The right-hand door of a toy car stands up like a wing and is swung by hand. An inner tray holds the pivot. You're designing the outer skin that closes it and gives it its car-door look.

Datum: the pivot's axis at the seam between tray and skin. Sizes are forward/up, with the door raised.
- The tray's edge runs through −265/256, −283/130, −115/−77, 15/−47, 40/15, −5/97 and −160/256.
- Four 3.9 mm tapping screws come from the tray at −193/229, −233/135, −109/−33 and −37/87. Their seats lie 7 mm inboard of the seam, each in a collar of 8 mm bore.
- The pivot's M10 nut is tightened from outside, after the door is closed up. A snap cap with a 40 mm spigot then covers it, seated 19 mm outboard of the seam, with hooks that grip behind a lip 5 mm deep.

Children will handle it and knock it. 10,000 a year.

The skin is what people see, so it is ABS, 2.5 mm thick, and no screw breaks its outer face. Four bosses inside reach 7 mm past the seam into the tray's collars. These locate the two pieces while the screws draw them together from the tray's side.

The outline follows the tray's edge, about 323 × 333 mm. From there the face rises in flat facets to 19 mm, and a flare along the upper rear stands 27 mm out. The facets give the door its shape and stiffen a large thin panel.

Plain facets would meet in sharp edges and corners, with no radius at all, which is wrong for a door that children knock against. So every outer edge and corner is rounded to 1 mm. The program lays the radius in narrow flats that stand no more than 0.05 mm off the arc, less than a moulding of this size varies, and the wall behind them stays at least 2.5 mm thick. Only the rim at the seam, against the tray, and the port's mouth, under its cap, stay square.

The rounding draws the outline in by up to 0.3 mm at its corners, where a sharp tray would stand proud. The tray's designer is asked to round the tray's corners to the same 1 mm.

At the pivot a 40 mm port lets a socket onto the nut. The wall alone is only half as deep as the cap's hooks need, so a ring round the port deepens the edge to 5 mm.

Bosses, port and facets all lie along the pivot's direction, so the skin comes from a two-part mould without slides.

The part in build123d (millimetres):

```python
"""Door skin right, drawn in the car's coordinates: x outboard, y forward, z up.
The brief's datum, the pivot's axis at the seam, lies at (340, 505, 925)."""

import math
from functools import cache, partial
from itertools import combinations
from build123d import *

RIGHT = (1, 0, 0)
LEFT = (-1, 0, 0)
WALL = 2.5
DRAFT = 1.5
EDGE_R, FLAT_TURN = 1, 12  # outer edges and corners are rounded for children's hands, in flats about this many degrees apart
BOSS_D, PILOT_D, PILOT_DEEPEST, CLEAR_D = 7.8, 3.1, 33, 4.4  # for 3.9 tapping screws
SMALL_BOSS_D, SMALL_PILOT_D = 5.8, 2.3  # for 2.9 tapping screws
WELL_D, POST_WALL, POST_DRAFT, SEAT = 8.6, 1.7, 0.6, 2.5
NEST, NEST_PLAY = 2, 0.2  # a collar on each screw tube centres the boss of the other shell
LONG = 150  # longer than any post or rib; the wall that it meets ends it
CAP_D = 40
CAP_LIP = 5
DOOR_X = 340
DOOR_SKIN_X = 359
DOOR_Y = 505
DOOR_Z = 925
LED_D = 5
DOOR_JOINTS = [(DOOR_X - 7, y, z) for y, z in ((312, 1154), (272, 1060), (396, 892), (468, 1012))]


def at_x(x, outline):
    return [(x, y, z) for y, z in outline]


def rect(a0, a1, b0, b1, cut=0):
    """The corners of a rectangle; cut chamfers them."""
    if not cut:
        return [(a0, b0), (a1, b0), (a1, b1), (a0, b1)]
    return [(a0 + cut, b0), (a1 - cut, b0), (a1, b0 + cut), (a1, b1 - cut), (a1 - cut, b1), (a0 + cut, b1), (a0, b1 - cut), (a0, b0 + cut)]


def dot(a, b):
    return a[0] * b[0] + a[1] * b[1] + a[2] * b[2]


def cross(a, b):
    return (a[1] * b[2] - a[2] * b[1], a[2] * b[0] - a[0] * b[2], a[0] * b[1] - a[1] * b[0])


def step(p, way, length):
    return tuple(a + length * b for a, b in zip(p, way))


def unit(v):
    return step((0, 0, 0), v, 1 / math.hypot(*v))


def against(way):
    return tuple(-a for a in way)


@cache
def facets(corners, pull, draft):
    """The planes (normal, distance) of a convex body that shows these corners toward pull. Its sides lean by draft at least."""
    points = sorted(set(corners))
    spans = [(a, step(b, a, -1), step(c, a, -1)) for a, b, c in combinations(points, 3)]
    spans += [(a, step(b, a, -1), pull) for a, b in combinations(points, 2)]
    lean, planes = math.sin(math.radians(draft)), []
    for a, u, v in spans:
        if math.hypot(*(n := cross(u, v))) < 1e-6:
            continue
        for normal in (unit(n), against(unit(n))):
            rise, far = dot(normal, pull), dot(normal, a)
            if rise < -1e-9 or any(dot(normal, p) > far + 1e-6 for p in points):
                continue
            if rise < lean:
                normal = step(step((0, 0, 0), unit(step(normal, pull, -rise)), math.sqrt(1 - lean * lean)), pull, lean)
                far = max(dot(normal, p) for p in points)
            if all(dot(normal, other) < 1 - 1e-6 for other, _ in planes):
                planes.append((normal, far))
    return planes


def block(corners, pull, foot, inset=0.0, draft=DRAFT, flats=()):
    """A faceted, drafted solid from these corners back to the plane at foot, on the axis of pull. inset moves every facet inward.
    flats: further planes, which round its edges."""
    planes = [(n, far - inset) for n, far in facets(tuple(corners), pull, draft)] + [(against(pull), -foot * sum(pull)), *flats]
    faces = []
    for normal, far in planes:
        u = unit(cross(normal, (0, 0, 1) if abs(normal[2]) < 0.9 else (1, 0, 0)))
        ring = [step(step(step((0, 0, 0), normal, far), u, 5000 * a), cross(normal, u), 5000 * b) for a, b in rect(-1, 1, -1, 1)]
        for other, limit in planes:
            if other is normal:
                continue
            out, kept = [dot(other, p) - limit for p in ring], []
            for p, q, a, b in zip(ring, ring[1:] + ring[:1], out, out[1:] + out[:1]):
                kept += [p] * (a <= 0) + ([step(p, step(q, p, -1), a / (a - b))] if a * b < 0 else [])
            ring = kept
        ring = [p for p, q in zip(ring, ring[1:] + ring[:1]) if math.dist(p, q) > 1e-6]
        if len(ring) > 2:
            faces.append(Face(Wire.make_polygon(ring)))
    return Solid(Shell(faces))


def roundings(corners, pull, foot):
    """The flats that round a block's edges and corners to EDGE_R: each touches a ball that rolls inside it. The foot stays square."""
    sides = facets(tuple(corners), pull, DRAFT)
    edges = [(tuple(edge @ 0), tuple(edge @ 1)) for edge in block(corners, pull, foot, EDGE_R).edges()]  # where the ball's centre runs
    points = [p for edge in edges for p in edge]
    meeting = lambda *at: [n for n, far in sides if all(dot(n, p) > far - EDGE_R - 1e-5 for p in at)]
    normals, near = [n for n, _ in sides], math.cos(math.radians(0.6 * FLAT_TURN))
    for edge in edges:
        if math.dist(*edge) > EDGE_R / 10:
            for a, b in combinations(meeting(*edge), 2):
                count = math.ceil(math.degrees(math.acos(dot(a, b))) / FLAT_TURN)
                normals += [unit(step(a, step(b, a, -1), k / count)) for k in range(1, count)]
    for p in points:  # corners, wherever the edges' flats leave room between them
        for a, b, c in combinations(meeting(p), 3):
            for i, j in combinations(range(1, 9), 2):
                normal = unit(step(step(step((0, 0, 0), a, i), b, j - i), c, 9 - j))
                if all(dot(normal, other) < near for other in normals):
                    normals.append(normal)
    return [(n, max(dot(n, p) for p in points) + EDGE_R) for n in dict.fromkeys(normals[len(sides):])]


def pocket(corners, pull, grown=0.0, draft=DRAFT, reach=300):
    """What a recess with these corners on its floor takes away, out toward pull."""
    floor = min(dot(c, pull) for c in corners)
    return block(corners, against(pull), (floor + reach) * sum(pull), -grown, draft)


def cone(start, way, length, d, draft=0.0):
    """A round pin from start along way; it widens from d by draft."""
    if not draft:
        return Solid.make_cylinder(d / 2, length, Plane(start, z_dir=way))
    return Solid.make_cone(d / 2, d / 2 + length * math.tan(math.radians(draft)), length, Plane(start, z_dir=way))


def armour(pull, rim, lumps, pockets=(), wall=0.0):
    """The outer body of faceted lumps with rounded edges, less their recesses; with wall, the room inside it."""
    with BuildPart() as body:
        add([block(corners, pull, rim - sum(pull) * bool(wall), wall, flats=() if wall else roundings(corners, pull, rim)) for corners in lumps])
        if pockets:
            add([pocket(corners, pull, wall) for corners in pockets], mode=Mode.SUBTRACT)
    return body.part


def room_above(room, p, pull):
    return max(dot(step(tuple(hit), p, -1), pull) for hit, _ in room.find_intersection_points(Axis(p, pull)))


def pilot(mouth, way, depth, d=PILOT_D):
    """The cored hole in which a tapping screw cuts its thread."""
    return cone(step(mouth, way, -0.2), way, depth + 0.2, d, -POST_DRAFT)


def sunk_hole(p, way, depth, seat=SEAT):
    """Clearance through a post's floor at p, and room for head and driver behind it."""
    return [cone(step(p, way, seat), way, depth, WELL_D, POST_DRAFT), cone(step(p, way, -1), way, seat + 2, CLEAR_D)]


def nest(p, pull):
    """The collar that stands out from a screw tube's floor at p, and the tapered seat in it for the other shell's boss."""
    return cone(step(p, pull, -NEST), pull, NEST + 1, WELL_D + 2 * POST_WALL - 0.4, DRAFT), cone(p, against(pull), NEST + 1, BOSS_D + NEST_PLAY, 6)


def hollowed(form, pull, rim, wall=WALL, bosses=(), small_bosses=(), wells=(), nests=(), lamps=(), ribs=(), well_floor=SEAT):
    """The shell form(0) less form(wall), open at rim, with its ribs and screw posts.
    bosses: where a screw enters a post from inside. wells: where the floor of a sunk screw tube bears on its neighbour.
    nests: wells with a collar. lamps: where an LED seats in the neck of a flared cup."""
    outer, room = form(0), form(wall)
    posts, holes, level = [], [], rim * sum(pull)
    for points, d, core in ((bosses, BOSS_D, PILOT_D), (small_bosses, SMALL_BOSS_D, SMALL_PILOT_D)):
        for p in points:
            depth = room_above(room, p, pull)
            posts.append((p, LONG, d))
            holes.append(pilot(p, pull, min(depth, PILOT_DEEPEST), core))
    for p in (*wells, *nests):
        posts.append((p, LONG, WELL_D + 2 * POST_WALL))
        holes += sunk_hole(p, pull, LONG, well_floor)
    collars = [nest(p, pull) for p in nests]
    holes += [seat for _, seat in collars]
    for p in lamps:
        ribs = [*ribs, cone(p, pull, 20, LED_D + 3.4, 15)]
        holes += [cone(step(p, pull, -1), pull, 5, LED_D + 0.1), cone(step(p, pull, 3), pull, 17, LED_D + 0.1, 20)]
    with BuildPart() as space:
        add(room)
        if posts or ribs:
            add([*(cone(p, pull, length, d, POST_DRAFT) for p, length, d in posts), *ribs], mode=Mode.SUBTRACT)
    with BuildPart() as shell:
        add(outer)
        add(space.part, mode=Mode.SUBTRACT)
        if proud := [cone(p, pull, level - dot(p, pull), d, POST_DRAFT) for p, _, d in posts if dot(p, pull) < level] + [collar for collar, _ in collars]:
            add(proud)
        if holes:
            add(holes, mode=Mode.SUBTRACT)
    return shell.part


def faceted(pull, rim, lumps, pockets=(), **features):
    return hollowed(partial(armour, pull, rim, lumps, pockets), pull, rim, **features)


DOOR = [(240, 1181), (222, 1055), (390, 848), (520, 878), (545, 940), (500, 1022), (345, 1181)]  # y, z of the seam


@cache
def make_door_skin_right():
    skin = at_x(DOOR_X + 3, DOOR) + at_x(352, [(242, 1179), (224, 1056), (391, 851), (518, 880), (542, 940), (498, 1020), (344, 1179)]) + at_x(DOOR_SKIN_X, [(262, 1150), (255, 1060), (398, 880), (519, 892), (537, 940), (480, 1010), (332, 1158)])
    flare = at_x(367, [(256, 1176), (300, 1176), (400, 1040)]) + at_x(355, [(246, 1177), (244, 1135), (335, 1177), (460, 1000), (425, 975)])
    port = (DOOR_SKIN_X, DOOR_Y, DOOR_Z)  # for the pivot's nut, under a cap
    with BuildPart() as door:
        add(faceted(RIGHT, DOOR_X, [skin, flare], bosses=DOOR_JOINTS, ribs=[cone(step(port, LEFT, CAP_LIP), RIGHT, CAP_LIP, CAP_D + 3, DRAFT)]))
        add(cone(step(port, LEFT, CAP_LIP), RIGHT, CAP_LIP + 1, CAP_D, POST_DRAFT), mode=Mode.SUBTRACT)
    return door.part


result = make_door_skin_right()
```
